In the head of an induction heater, capacitors stand upright on a live conductor that is itself held by two insulating posts. Design that conductor.

Measure along its length from the front post. The rear post is at 164 mm, and both posts have M8 threads in tops 30 mm across. Two capacitors, 0.1 kg each, are bolted on from below with M5 at 31 and 77 mm. The lug of the incoming cable shares the bolt of the rear post. The current is 50 A at 30 to 80 kHz, so it flows only in the outer 0.38 mm of the copper at the lowest frequency, and in the outer 0.23 mm at the highest. A fan moves the air, but there is no water cooling here. Each head takes two, hence 2,000 a year.

All the connections lie in one line and one plane, so a flat bar will do: 188 x 24 x 2 mm copper, laser-cut and tinned for its bolted contacts.

It runs 12 mm past each post's centre. The posts need 9 mm holes for M8 and the capacitors 5.5 mm holes for M5. The corners are rounded to 6 mm, as sharp ones are unwelcome on a live part that is handled in assembly.

The weakest section is at a post, where 15 mm of width remains. Counting only the outer 0.23 mm of the two strips beside the hole, as at 80 kHz, about 8.3 mm² carries the current, which makes 6 A/mm². That is acceptable in moving air, as the whole bar loses only about 0.4 W. More thickness would add little, because the current would not use it; 2 mm is there to carry the capacitors between the posts without sagging.

The part in OpenSCAD (millimetres):

```openscad
// Bank bar. It carries two capacitors, and takes the incoming cable at its rear post.
// y counts from the head's front: the front post stands at y = 64, the rear one at y = 228.

$fn = 96;

CLEAR_M5 = 5.5;
CLEAR_M8 = 9;
POST_Y = [228, 64];
TANK_CAP_PITCH = 46;
BANK_Y = 118;
BANK_T = 2;
BANK_BAR_W = 24;
eps = 0.01;

function column(spot, apart) =
    [for (way = [-1, 1]) [spot[0], spot[1] + way * apart / 2]];

// Round bosses, or holes, from z0 to z1 at each place.
module rod(d, z0, z1, at = [[0, 0]]) {
    for (p = at)
        translate([p[0], p[1], z0])
            cylinder(d = d, h = z1 - z0);
}

// Pads with round corners.
module pad(w, h, r, z0, z1, at = [[0, 0]]) {
    for (p = at)
        translate([p[0], p[1], z0])
            linear_extrude(z1 - z0)
                offset(r = r)
                    square([w - 2 * r, h - 2 * r], center = true);
}

TANK_CAP_SPOTS = column([0, BANK_Y], TANK_CAP_PITCH);

difference() {
    pad(BANK_BAR_W, POST_Y[0] - POST_Y[1] + BANK_BAR_W, BANK_BAR_W / 4, 0, BANK_T,
        [[0, (POST_Y[0] + POST_Y[1]) / 2]]);
    rod(CLEAR_M8, -eps, BANK_T + eps, [for (y = POST_Y) [0, y]]);
    rod(CLEAR_M5, -eps, BANK_T + eps, TANK_CAP_SPOTS);
}
```
